- Links the rim of an operator's overhead guard to the truck's mast, on the left side.
- Datum: the truck's centre plane, the floor, and the rim's front end as x = 0, forward positive.
- Rim: 10 mm steel, its mid-plane 495 mm from the centre, between 2,315 and 2,410 mm high. It can be welded to.
- Mast bracket: a flat face 401 mm from the centre, with M16 threads at x 404, height 2,350, and x 421, height 2,310.
- A steel stop block on that face begins at x 480 and spans heights 2,205 to 2,255.
- A cross bar of the roof meets the inner side at x 326 to 338.
- Design load: 10 kN down at the rim, for a falling carton.
- The guard must come off for mast repairs. 60 a year.

The rim lies 94 mm further out than the mast's face, so the arm has to step inward. One strip of 10 mm S355, laser-cut and bent twice by about 22°, does this with no joint between rim and mast. The bends' inside radius is 25 mm.

At the rear the arm is 95 mm high and butts against the rim edge to edge. At the front it deepens to 177 mm, and two 17.5 mm holes take the M16 bolts.

Those bolts sit only 43 mm apart, too close to hold the moment alone. A 10 kN load acts about 412 mm behind them, or 4.1 kN m. So the front edge reaches down to the stop block, about 100 mm under the bolts, and leans on it with some 41 kN. Over 50 x 10 mm that is 82 MPa.

The waist between slopes down and is about 90 mm deep, measured square to the slope; with the load 200 mm behind it, it sees about 148 MPa.

The model, in CadQuery:

```python
"""Left guard arm. The rim's front end lies at x = 520 here, so each x is 520 more than in the brief; y runs left from the centre plane, z up from the floor."""

import math
import cadquery as cq

CLEAR = {3: 3.4, 4: 4.5, 5: 5.5, 6: 6.6, 8: 9, 10: 11, 12: 13.5, 16: 17.5, 20: 22}
OUTER_Y = 381
CHEEK_Y = (OUTER_Y, 401)
GUARD_BOLTS = [(924, 2350), (941, 2310)]
GUARD_ARM_LOW = 2205
ROOF_Z = (2315, 2410)
GUARD_T = 10
GUARD_ARM_PATH = [(520, 495), (610, 495, 30), (835, 406, 30), (1000, 406)]


def inset(path, d):
    """A clockwise path moved d toward its inside."""
    points = [complex(*p[:2]) for p in path]
    normals = [-1j * (b - a) / abs(b - a) for a, b in zip(points, points[1:])]
    moved = [p + d * (m + n) / (1 + (m / n).real) for p, m, n in zip(points, normals[:1] + normals, normals + normals[-1:])]
    return [(q.real, q.imag) for q in moved]


def shape(corners):
    points = [c[:2] for c in corners]
    sketch = cq.Sketch().polygon(points + points[:1])
    for u, v, radius in (c for c in corners if len(c) > 2):
        sketch = sketch.vertices(cq.selectors.NearestToPointSelector((u, v, 0))).fillet(radius).reset()
    return sketch


def band(path, t):
    """The section of a bent sheet whose middle follows the path."""
    turn = lambda a, b, c: (b[0] - a[0]) * (c[1] - b[1]) - (b[1] - a[1]) * (c[0] - b[0])
    hands = [0, *(math.copysign(1, turn(*path[k:k + 3])) for k in range(len(path) - 2)), 0]
    faces = [[(*q, *(r + d * hand for r in p[2:])) for q, p, hand in zip(inset(path, d), path, hands)] for d in (t / 2, -t / 2)]
    return shape(faces[0] + faces[1][::-1])


a, b = (cq.Vector(*p[:2]) for p in GUARD_ARM_PATH[1:3])
side = cq.Plane(origin=a, xDir=b - a, normal=(b - a).cross(cq.Vector(0, 0, 1)))

outline = (
    cq.Workplane(side)
    .placeSketch(shape([(-200, ROOF_Z[1]), (30, ROOF_Z[1], 60), (172, 2338, 60), (232, 2382), (500, 2382), (500, GUARD_ARM_LOW), (230, GUARD_ARM_LOW), (20, ROOF_Z[0], 40), (-200, ROOF_Z[0])]))
    .extrude(200, both=True)
)

bolt_holes = (
    cq.Workplane("XZ", origin=(0, CHEEK_Y[1], 0))
    .pushPoints(GUARD_BOLTS)
    .circle(CLEAR[16] / 2)
    .extrude(-GUARD_T)
)

result = (
    cq.Workplane("XY")
    .placeSketch(band(GUARD_ARM_PATH, GUARD_T))
    .extrude(ROOF_Z[1])
    .intersect(outline)
    .cut(bolt_holes)
)
```
